A glass evaporation cup sits in a heated block; this stand carries the block from a vertical wall. The datum is the cup's axis, with heights above the bench.

- Wall face: 46 mm behind the axis. M4 threads 25 mm left and right, at heights 85 and 95.
- Heated block: 70 x 70 mm, 70 °C, underside at 109.5, on 4 mm insulating sleeves. M4 screws from below, 27 mm left and right, 14 mm in front and behind.
- The cup's 12 mm stem hangs through to height 85. The cup is lifted, then leaves to the front.
- A level sensor 8 mm thick, with its beam at height 100, clips round the stem from below. It takes M3 screws 7 mm left and right, 16 mm behind the axis.
- Load: about 1 kg, and 50 N from a hand on the lid.
- Solvent splashes.
- 200 a year.

One bend is enough. A shelf 70 wide and 81 deep carries the block, and a 26.5 mm leg turns down against the wall for the four screws.

The heights fit together. The block's underside at 109.5 less 4 mm of sleeve puts the shelf's top at 105.5. With 1.5 mm sheet its underside is at 104, and an 8 mm sensor screwed against it has its middle at 100.

A slot 16 mm wide, open to the front, lets the stem pass with 2 mm on each side. It ends in a half circle round the cup's axis, so the shelf keeps its full width near the bend. The hand and the load make 60 N at 46 mm, which gives 2,760 / 26 = 106 MPa there; 304 bears that.

Stainless steel also conducts heat poorly, so little of the block's warmth reaches the wall, and it needs no paint under solvent. Pressed-in M3 nuts hold the sensor. They must be the hardened kind made for stainless sheet, as common ones don't bite into 304.

The part in build123d (millimetres):

```python
"""Cup stand. Drawn from the cup's axis, with heights above the bench."""

from collections import namedtuple
from itertools import product as every
from build123d import *

UP = (0, 0, 1)
DOWN = (0, 0, -1)
RIGHT = (1, 0, 0)
FRONT = (0, -1, 0)
BACK = (0, 1, 0)
HERE = Location()


def seat(point, way, across=None):
    """A place whose z points along way: out of the work, for a screw."""
    return Plane(origin=point, z_dir=way, x_dir=across).location


def seats(way, xs, ys, zs):
    """A grid of seats; each coordinate is one number or several."""
    return [seat(p, way) for p in every(*(v if isinstance(v, (tuple, list)) else [v] for v in (xs, ys, zs)))]


def around(middle, width):
    return middle - width / 2, middle + width / 2


def on(place, places):
    return [place * at for at in places]


def sunk(places, depth):
    return [at * Pos(0, 0, -depth) for at in places]


CLEAR = {3: 3.4, 4: 4.5, 5: 5.5, 6: 6.6}  # clearance holes
CLINCH = {3: (4.2, 6.3, 1.5), 4: (5.4, 7.9, 2), 6: (8.7, 11, 4)}  # self-clinching nuts: shank, body and height
SHEET = 1.5
Case = namedtuple("Case", "name at w d h door_end window lamps sill lintel levels")
LOW = Case("Concentrator", Pos(-112, 10, 0), 218, 410, 298, 109, (-4, 140, 32, 111), 4, 80, 28, 2)
BULKHEAD_Y = (150, 151.5)
CUP_AT = (LOW.window[0], 104)
CUP = Pos(*CUP_AT, 0)
JACKET_W = 70
JACKET_Z = (109.5, 152)
JACKET_SLOT = 16
INSULATOR = 4
JACKET_SCREWS = seats(DOWN, around(0, 54), around(0, 28), JACKET_Z[0] - INSULATOR - SHEET)
STAND_Z = (79, JACKET_Z[0] - INSULATOR)
STAND_SCREWS = seats(FRONT, around(CUP_AT[0], 50), BULKHEAD_Y[0] - SHEET, (85, 95))
LEVEL_T = 8
LEVEL_SENSOR = CUP * Pos(0, 0, STAND_Z[1] - SHEET - LEVEL_T)  # its beam marks 0.5 mL in the cup's stem
LEVEL_SCREWS = seats(DOWN, around(0, 14), 16, 0)
ON_FLOOR = (Align.CENTER, Align.CENTER, Align.MIN)


def side(x):
    return Plane.YZ.offset(x)


def rod(d, zs, places=(HERE,), mode=Mode.ADD):
    with Locations(*sunk(places, -zs[0])):
        Cylinder(d / 2, zs[1] - zs[0], align=ON_FLOOR, mode=mode)


def outline(plane, corners):
    """A sketch through corners (u, v), or (u, v, radius) where they are rounded."""
    with BuildSketch(plane) as sketch:
        with BuildLine():
            Polyline(*[c[:2] for c in corners], close=True)
        make_face()
        for corner in corners:
            if len(corner) > 2 and corner[2]:
                fillet(sketch.vertices().sort_by_distance(corner[:2])[0], corner[2])
    return sketch.sketch


def slots(places, length, width, depth, turn=0):
    with BuildSketch(*[Plane(at) for at in places]) as sketch:
        SlotOverall(length, width, rotation=turn)
    extrude(sketch.sketch, -depth, mode=Mode.SUBTRACT)


def drill(places, d, depth, start=0):
    """Holes down from each seat, beginning start below it."""
    rod(d, (-start - depth, -start), places, Mode.SUBTRACT)


def stem_slot(top, depth):
    """Open to the front, so that the cup comes out."""
    slots([seat((0, -JACKET_W / 2, top), UP, BACK)], JACKET_W + JACKET_SLOT, JACKET_SLOT, depth)


(z0, z1), front, back, t = STAND_Z, -JACKET_W / 2, BULKHEAD_Y[0] - CUP_AT[1], SHEET
with BuildPart() as stand:
    extrude(outline(side(-JACKET_W / 2), [(back, z0), (back, z1, 2 * t), (front, z1), (front, z1 - t), (back - t, z1 - t, t), (back - t, z0)]), JACKET_W, dir=RIGHT)
    stem_slot(z1, t)
    drill(on(CUP.inverse(), STAND_SCREWS) + JACKET_SCREWS, CLEAR[4], t)
    drill(on(CUP.inverse() * LEVEL_SENSOR, LEVEL_SCREWS), CLINCH[3][0], t, LEVEL_T)

result = stand.part
```
